In a lifting carriage, the drive nut's plate can yield up or down if the carriage meets a hand. Two of these pins, 58 mm apart, guide that plate and set the rest height of a sprung seat above it.

Heights are over the carriage's underside:
- Lower cross plate: top at 20 mm, with a recess 18.5 mm wide and 1 mm deep, then an 8.02 mm hole down to 14.
- Upper cross plate: underside at 92, with the same recess and a hole up to 98.
- Nut plate: 51 to 61 at rest, with a 12.1 mm hole, chamfered by 0.4 mm at its underside. It slides 9 mm each way and must stay guided.
- Seat: underside at 61, with an 8.2 mm hole. It may rise but not sink. A spring presses it down with 65 N at each pin.
- The nut's torque, up to 0.75 N m, rests on the pair.
- 1,000 a year, assembled without access to the pins' ends.

Nothing can reach the ends once the plates are together, so the pin has no fastener. Its 8 mm ends stand in the two cross plates, and the spring presses it onto the lower one through the seat.

A 12 mm body runs from 19 to 61 mm. Its lower shoulder stands on the recess's floor, and its upper one stops the seat. When the nut plate has risen by 9 mm, its underside is at 60, so the body still guides it, though by only 0.3 mm between the chamfers. The pin is 83 mm long and has 0.5 mm of air at each end, so the shoulders set the heights.

The nut's torque puts 0.75 / 0.058 = 13 N on each pin, which is little for this size. Stainless steel 303 turns well and needs no coating that the sliding plate would wear. Drawn 12 mm bar stays as the body, and only the ends are turned.

The part in build123d (millimetres):

```python
"""Spring pin. It stands on the lower cross plate; the nut plate slides on its body, and the spring seat lies on its upper shoulder."""

from build123d import *

CROSS_Z = (10, 92)
CROSS_T = 10
NUT_Z = 51
SPRING_POCKET = 1
NUT_TOP = NUT_Z + 10
SPRING_PIN_D = (8, 12)
SPRING_PIN_SEAT = 6


def outline(points, plane=Plane.XY):
    """A sketch through corners (u, v) or (u, v, radius)."""
    with BuildSketch(plane) as shape:
        Polygon(*[p[:2] for p in points], align=None)
        for radius in sorted({p[2] for p in points if len(p) > 2 and p[2]}):
            corners = [Vector(*p[:2]) for p in points if len(p) > 2 and p[2] == radius]
            fillet([v for v in shape.vertices() if any((Vector(v) - c).length < 1e-4 for c in corners)], radius)
    return shape.sketch


def turned(profile):
    """A half section (r, z) or (r, z, radius), revolved about z."""
    with BuildPart(mode=Mode.PRIVATE) as part:
        revolve(outline(profile, Plane.XZ), Axis.Z)
    return part.part


def tube(bore, d, z0, z1, edge=0):
    ends = [(d / 2 - edge, z0), (d / 2, z0 + edge), (d / 2, z1 - edge), (d / 2 - edge, z1)] if edge else [(d / 2, z0), (d / 2, z1)]
    return turned([(bore / 2, z0), *ends, (bore / 2, z1)])


(r, body_r), foot = [d / 2 for d in SPRING_PIN_D], CROSS_Z[0] + CROSS_T - SPRING_POCKET
low, top = CROSS_Z[0] + CROSS_T - SPRING_PIN_SEAT + 0.5, CROSS_Z[1] + SPRING_PIN_SEAT - 0.5
with BuildPart() as pin:
    add(tube(0, 2 * r, low, top, 0.5))
    add(tube(0, 2 * body_r, foot, NUT_TOP, 0.3))

result = pin.part
```
